- A humanoid's face has a light strip that shows people its state. This part spreads the light, so that they see an even line and no bright spots.
- It closes a slot in the 2.5 mm face shell, symmetric about the middle. The slot is 94.1 mm wide, 4.3 mm high in the middle and 6.6 mm at its ends.
- The slot's lower edge is level to 13 mm either side, then rises 5 mm by 22 mm and 12 mm by 47 mm.
- The face curves back about 28 mm from the middle to the slot's ends.
- Behind it: the front edge of a clear light guide, 3 mm thick. It must not be touched, and needs the shell's inner half free.
- White LEDs, under 2 W together.
- Indoor and dry outdoor use; no load but handling.
- 100 a year.

The strip has to pass light and scatter it. Unpainted white PA12 does both when thin, and powder printing follows the doubly curved face without a mould.

I make it 1.6 mm thick. It stands 0.4 mm proud of the face and goes 1.2 mm into the 2.5 mm shell. The inner 1.3 mm of the slot stays free for the light guide, and the raised edge hides small differences in level between the two printed surfaces.

Its outline follows the slot with 0.3 mm of room on each side, square to the edge: 93.5 mm wide, 3.7 mm high in the middle and 5.9 mm at the ends. Powder printing strays about 0.3 mm on each of the two parts: with only 0.05 mm of room, the strip could come out up to 0.5 mm too wide for its slot. White adhesive fills the gap and scatters what light gets there, and a block held behind the slot sets the depth while it cures, before the light guide goes in. With no load to carry, it needs no lugs or screws, which would show as shadows.

CAD program (CadQuery, mm):

```python
"""Diffuser, placed as on the robot: x = 0 is its middle, z = 470.25 the level part of its lower edge, and the face looks toward -y."""

import math
import cadquery as cq

HEAD_MID = -15
SKULL = [(398, -28, 28, -82, 10, (2.2, 1.8), HEAD_MID), (420, -46, 46, -88, 28, (2.2, 1.8), HEAD_MID), (445, -57, 57, -93, 44, (2.3, 1.9), HEAD_MID), (472, -62, 62, -97, 55, (2.4, 2.1), HEAD_MID),
         (495, -64, 64, -98, 61, (2.4, 2.2), -6), (581, -64, 64, -96, 64, (2.4, 2.3), 14)]
CROWN = 70
DOME_POWER = 2.3
CHEEK = ((22, -90, 466), (12, -84, 412), (52, -58, 462))
LIGHT, LIGHT_H = [(0, 470), (13, 470), (22, 475), (47, 482)], (4.2, 6.5)
DIFFUSER = (0.4, 1.2)
SLOT, ROOM = 0.05, 0.3  # on each side: the slot beyond the light's outline, and the strip's room in the slot
UPRIGHT = cq.Plane((0, 0, 0), (0, 0, 1), (0, 1, 0))


def both_sides(half):
    """The corners of an outline that is symmetric about its second axis."""
    return half + [(-x, z) for x, z in reversed(half) if x]


def section(x, y0, y1, z0, z1, n, mid):
    """The outline across X at x: y0 to y1 wide at height mid, z0 to z1 high. n: 2 an ellipse, 3 full, 6 nearly square."""
    y, half, edges = (y0 + y1) / 2, (y1 - y0) / 2, []
    for high, power in zip((z1 - mid, z0 - mid), n):
        turns = [k * math.pi / 200 for k in range(201)]
        rise = [abs(math.sin(t)) ** (2 / power) if 0 < k < 200 else 0 for k, t in enumerate(turns)]
        fine = [(y + half * math.copysign(abs(math.cos(t)) ** (2 / power), math.cos(t)), mid + high * r) for t, r in zip(turns, rise)]
        run = [0]
        for p, q in zip(fine, fine[1:]):
            run.append(run[-1] + math.dist(p, q))
        points = [fine[0]]
        for k in range(1, 12):
            s = run[-1] * k / 12
            i = max(j for j, length in enumerate(run) if length <= s)
            points.append(tuple(p + (q - p) * (s - run[i]) / (run[i + 1] - run[i]) for p, q in zip(fine[i], fine[i + 1])))
        points.append(fine[-1])
        ways = [cq.Vector(0, 0, way * math.copysign(run[-1] / 12, high)) for way in (1, -1)]
        edges.append(cq.Edge.makeSpline([cq.Vector(x, *p) for p in points], tangents=ways, parameters=[float(k) for k in range(13)], scale=False))
    return cq.Wire.assembleEdges(edges)


def domed(row, depth):
    """Rows that close an end over depth."""
    x, y0, y1, z0, z1, n, mid = row
    y = (y0 + y1) / 2
    return [(x + depth * (1 - (1 - f ** DOME_POWER) ** (1 / DOME_POWER)), y + (y0 - y) * f, y + (y1 - y) * f, mid + (z0 - mid) * f, mid + (z1 - mid) * f, n, mid) for f in (0.08, 0.2, 0.3, 0.4, 0.5, 0.6, 0.7, 0.8, 0.87, 0.93, 0.97, 0.99, 1)]


def even(rows):
    """Rows at even steps, on curves that pass through the given ones and never overshoot them."""
    flat = [(*r[:5], *r[5], r[6]) for r in rows]
    steps = [math.hypot(b[0] - a[0], max(abs(v - u) for u, v in zip(a[1:5], b[1:5]))) for a, b in zip(flat, flat[1:])]
    rates = [[(v - u) / h for u, v in zip(a, b)] for a, b, h in zip(flat, flat[1:], steps)]
    slopes = [rates[0], *([2 * p * q / (p + q) if p * q > 0 else 0 for p, q in zip(a, b)] for a, b in zip(rates, rates[1:])), rates[-1]]
    out, count = [], min(max(round(sum(steps) / 15), 8), 24)
    for i in range(count):
        s, k = i * sum(steps) / (count - 1), 0
        while k < len(steps) - 1 and s > steps[k]:
            s, k = s - steps[k], k + 1
        t, h = s / steps[k], steps[k]
        r = [(1 + 2 * t) * (1 - t) ** 2 * a + t * (1 - t) ** 2 * h * p + t * t * (3 - 2 * t) * b + t * t * (t - 1) * h * q for a, b, p, q in zip(flat[k], flat[k + 1], slopes[k], slopes[k + 1])]
        out.append((*r[:5], (r[5], r[6]), r[7]))
    return out


def body(rows, wall, dome):
    """A smooth solid through rows, smaller by wall all round, with its last end closed over dome."""
    near = [(rows[max(k - 1, 0)], rows[min(k + 1, len(rows) - 1)]) for k in range(len(rows))]
    rows = [(r[0], *(r[i] + wall * math.hypot(1, (b[i] - a[i]) / (b[0] - a[0])) * (1 if i % 2 else -1) for i in range(1, 5)), *r[5:]) for r, (a, b) in zip(rows, near)]
    first = (rows[0][0] - math.copysign(1, wall), *rows[0][1:])
    last = (rows[-1][0] - wall, *rows[-1][1:])
    rows = even([first, *rows[1:-1], *domed(last, wall - dome)[::-1]])
    return cq.Solid.makeLoft([section(*r).moved(UPRIGHT.location) for r in rows])


def skull(wall):
    """The head with its flat cheeks, smaller by wall all round."""
    a, b, c = (cq.Vector(*p) for p in CHEEK)
    outward = (b - a).cross(c - a).normalized()
    cheek = (
        cq.Workplane(cq.Plane(a, None, outward))
        .workplane(offset=-wall)
        .rect(1200, 1200)
        .extrude(300 + wall)
    )
    return cq.Workplane(obj=body(SKULL, wall, CROWN)).cut(cheek).cut(cheek.mirror("YZ"))


def light_outline(more=0.0):
    low = [(x + more * (x == LIGHT[-1][0]), z - more) for x, z in LIGHT[1:]]
    high = [(x + more * (x == LIGHT[-1][0]), z + LIGHT_H[x == LIGHT[-1][0]] + more) for x, z in reversed(LIGHT[1:])]
    return both_sides(low + high)


result = (
    cq.Workplane("XZ", origin=(0, -60, 0))
    .polyline(light_outline(SLOT))
    .close()
    .offset2D(-ROOM, "intersection")
    .extrude(60)
    .intersect(skull(-DIFFUSER[0]))
    .cut(skull(DIFFUSER[1]))
)
```
